Protect the encoder at the tail of a servo drive, and give its cable a socket. Distances count from the face that this piece stands on, angles from the right-hand side.

- That face is 64 mm across. It has a 42 mm spigot, 2 mm high, and M3 threads, 7 mm deep, on a 25 mm radius at 90 and 270°.
- The encoder is 28 mm across and ends at 30 mm. Its sprung feet reach a radius of 20.5 mm and must stay free. Its 3 mm lead leaves at the end and needs 12 mm to turn.
- The socket is an M23 flange type that faces left (180°). Its flange is 25 mm square, with M2.5 screws on a 19.8 mm square, and its rear, 17.6 mm across, reaches 6 mm inward.
- A lid closes the other end with a 42 mm spigot, 1.5 mm high, and three M3 screws, which enter up to 7 mm.

The piece may reach 34 mm from the axis. Plugging and a knock are the only loads. 150 a year, dry room.

The socket needs a flat and the encoder a round room, so this is a tube with a boss drawn out to one side. It is milled from 6061: bored and profiled from the lid's end, then rounded from the other.

The 42 mm bore runs right through. It fits the spigot, clears the sprung feet and takes the lid at the far end. At 46 mm long, the can leaves 16 mm behind the encoder. The lid's spigot takes 1.5 mm of that, so the lead has 14.5 mm for the 12 mm it needs.

The body is 58 mm across. Over the last 27 mm its sides run out in tangents to a flat, 27 mm wide and 30 mm from the axis, which carries the 25 mm flange. The metal there is 9 mm thick at the centre and thicker beside it, so the M2.5 threads can be 6.5 mm deep.

The two fixing screws go in from the lid's end, down 6 mm counterbores in the 8 mm wall, and clamp 24 mm. The lid then hides them. The lid's own threads sit between them at 0, 120 and 240°.

The model, in CadQuery:

```python
"""Encoder can."""

from math import atan2, cos, degrees, hypot, radians, sin
import cadquery as cq

PITCH = {2.5: 0.45, 3: 0.5, 4: 0.7, 5: 0.8, 6: 1, 12: 1.5}
CLEARANCE = {2.5: 2.9, 3: 3.4, 4: 4.5, 5: 5.5, 6: 6.6}
COUNTERBORE = {2.5: 5, 3: 6, 4: 8, 5: 10, 6: 11}
RUN_OUT = 2.5  # pitches drilled past a blind thread
LEAD_IN = 0.5
SIDES = (-1, 1)
BOLT_R = 25
CAN_D = 58
CAN_L = 46
BOSS_X = -30
BOSS_H = 27
BOSS_L = 27
CAN_BORE = 42
CAN_GRIP = 24
LID_TAP = 8
SOCKET_Z = 32.5
SOCKET_HOLE = 18
SOCKET_TAP = 6.5
SOCKET_SCREWS = [(s * 9.9, t * 9.9) for s in SIDES for t in SIDES]


def polar(radius, angles):
    return [(radius * cos(radians(a)), radius * sin(radians(a))) for a in angles]


LID_SCREWS = polar(BOLT_R, (0, 120, 240))
CAN_SCREWS = polar(BOLT_R, (90, 270))


def left(x, z):
    """A face that looks toward -x; its own x runs along the can's axis."""
    return cq.Plane(origin=(x, 0, z), xDir=(0, 0, 1), normal=(-1, 0, 0))


def drilled(plane, points, d, depth):
    return cq.Workplane(plane).pushPoints(points).circle(d / 2).extrude(-depth)


def tapped(plane, points, d, depth):
    thread = drilled(plane, points, d, depth)
    return thread.union(
        drilled(plane, points, d - PITCH[d], depth + RUN_OUT * PITCH[d])
    )


def can_outline(z):
    """The can's circle, drawn out to the flat for the socket."""
    corner = hypot(BOSS_X, BOSS_H / 2)
    lean = degrees(atan2((corner ** 2 - CAN_D ** 2 / 4) ** 0.5, CAN_D / 2))
    touch = degrees(atan2(BOSS_H / 2, BOSS_X)) - lean
    upper, lower = polar(CAN_D / 2, (touch, -touch))
    return (
        cq.Workplane("XY", origin=(0, 0, z))
        .moveTo(*lower)
        .threePointArc((CAN_D / 2, 0), upper)
        .lineTo(BOSS_X, BOSS_H / 2)
        .lineTo(BOSS_X, -BOSS_H / 2)
        .close()
    )


face = left(BOSS_X, SOCKET_Z)
lid_face = cq.Plane(origin=(0, 0, CAN_L), xDir=(1, 0, 0), normal=(0, 0, 1))

can = (
    cq.Workplane("XY")
    .circle(CAN_D / 2)
    .extrude(CAN_L - BOSS_L)
    .union(can_outline(CAN_L - BOSS_L).extrude(BOSS_L))
    .faces(">Z")
    .workplane(origin=(0, 0, 0))
    .hole(CAN_BORE)
    # A bore with its lead-in.
    .faces("<Z or >Z")
    .edges(cq.selectors.RadiusNthSelector(0))
    .chamfer(LEAD_IN)
    .faces(">Z")
    .workplane(origin=(0, 0, 0))
    .pushPoints(CAN_SCREWS)
    .cboreHole(CLEARANCE[3], COUNTERBORE[3], CAN_L - CAN_GRIP)
    .cut(tapped(lid_face, LID_SCREWS, 3, LID_TAP))
    .cut(drilled(face, [(0, 0)], SOCKET_HOLE, -BOSS_X))
    .cut(tapped(face, SOCKET_SCREWS, 2.5, SOCKET_TAP))
)

result = can
```
